One frame of a scissor lift ends in two parallel S355 box tubes, each 30 mm wide and 70 mm high, with centres 126.5 mm to either side of the frame's middle. Their ends are open and lie in one plane. The part closes both against dirt and links them at that end; a cross tube close by carries the lifting loads, so no calculated load falls on it. One is needed a year, for a damp greenhouse.

Closing two tubes and linking them can be one job, so a single flat plate spans both. It is 3 mm thick and 289 mm wide, which is 3 mm past each tube's outer side and leaves a ledge for a fillet weld there. Its height is the tubes' 70 mm, so nothing stands above or below the frame.

S355 matches the tubes and welds to them without trouble. Laser cutting gives the outline, with 3 mm corner radii, and two slots of 85 × 6 mm. The slots lie between the tubes and end 11 mm short of their inner sides, so both tube ends stay fully covered. The plate is powder-coated together with the frame.

CAD program (CadQuery, mm):

```python
"""Frame end plate."""

import cadquery as cq

SIDES = (-1, 1)
TUBE_W = 30
TUBE_H = 70
INNER_X = 126.5
CHEEK_T = 3


def make_frame_end_plate():
    return (
        cq.Workplane("XZ")
        .rect(2 * (INNER_X + TUBE_W / 2 + CHEEK_T), TUBE_H)
        .extrude(CHEEK_T)
        .edges("|Y")
        .fillet(3)
        .cut(
            cq.Workplane("XZ")
            .pushPoints([(s * 58, -22) for s in SIDES])
            .slot2D(85, 6)
            .extrude(CHEEK_T)
        )
    )


result = make_frame_end_plate()
```
